A blower's plastic outlet and the plastic duct below it meet end to end. Two of these pieces, one from each broad side, join them from inside.

- Datum: the joint plane and the middle of the broad side.
- Both mouths: 222 × 190 mm inside, 5 mm walls, 13 mm inside corner radius.
- Each wall has 9 mm holes for M8 screws at 60 mm left and right of the middle, 19 mm above and below the joint.
- Nobody can hold a nut inside once the duct is on.
- Load: about 5 kg of duct, and 66 N of air thrust some 650 mm below the joint.
- Air passes at full flow; keep the passage open.
- Damp air; 800 a year.

With no hand inside, the threads must already sit in the collar. So it is sheet steel with self-clinching M8 nuts: galvanised, 2.28 mm thick, with four 10.5 mm holes for them.

The piece is a channel 219 mm wide, which leaves 1.5 mm at each side of the mouth. Its folds have a 12 mm inside radius, 14.3 mm outside, and so clear the plastic's 13 mm corners. The legs run 80 mm along the narrow sides and keep both mouths in line; 30 mm stays free between the two pieces, so they never meet.

A width of 70 mm puts 35 mm on each side of the joint, with 16 mm beyond each screw row. The thrust makes 43 N m at the joint. Spread over screws 120 mm apart on two sides, that is about 180 N each. The thin channel hardly narrows the air's way.

The part in CadQuery (millimetres):

```python
"""Duct collar. Half of the collar that joins duct and scroll from inside."""

import cadquery as cq

T_BOX = 2.28
CLINCH_M8_HOLE = 10.5
SCROLL_R = 303
THROAT_IN = 71
SHELL_WALL = 5
COLLAR_W = 70
COLLAR_SCREW_X = 60
COLLAR_SCREW_Y = 19
HEIGHT = 80
BEND_R = 12  # inside radius

half = (SCROLL_R - THROAT_IN) / 2 - SHELL_WALL - 1.5

inside = (
    cq.Workplane("XY", origin=(0, 0, T_BOX))
    .box(2 * (half - T_BOX), COLLAR_W, HEIGHT, centered=(True, True, False))
    .edges("|Y and <Z")
    .fillet(BEND_R)
)

collar = (
    cq.Workplane("XY")
    .box(2 * half, COLLAR_W, HEIGHT, centered=(True, True, False))
    .edges("|Y and <Z")
    .fillet(BEND_R + T_BOX)
    .cut(inside)
    .faces("<Z")
    .workplane(origin=(0, 0, 0))
    .rarray(2 * COLLAR_SCREW_X, 2 * COLLAR_SCREW_Y, 2, 2)
    .hole(CLINCH_M8_HOLE)
)

result = collar
```
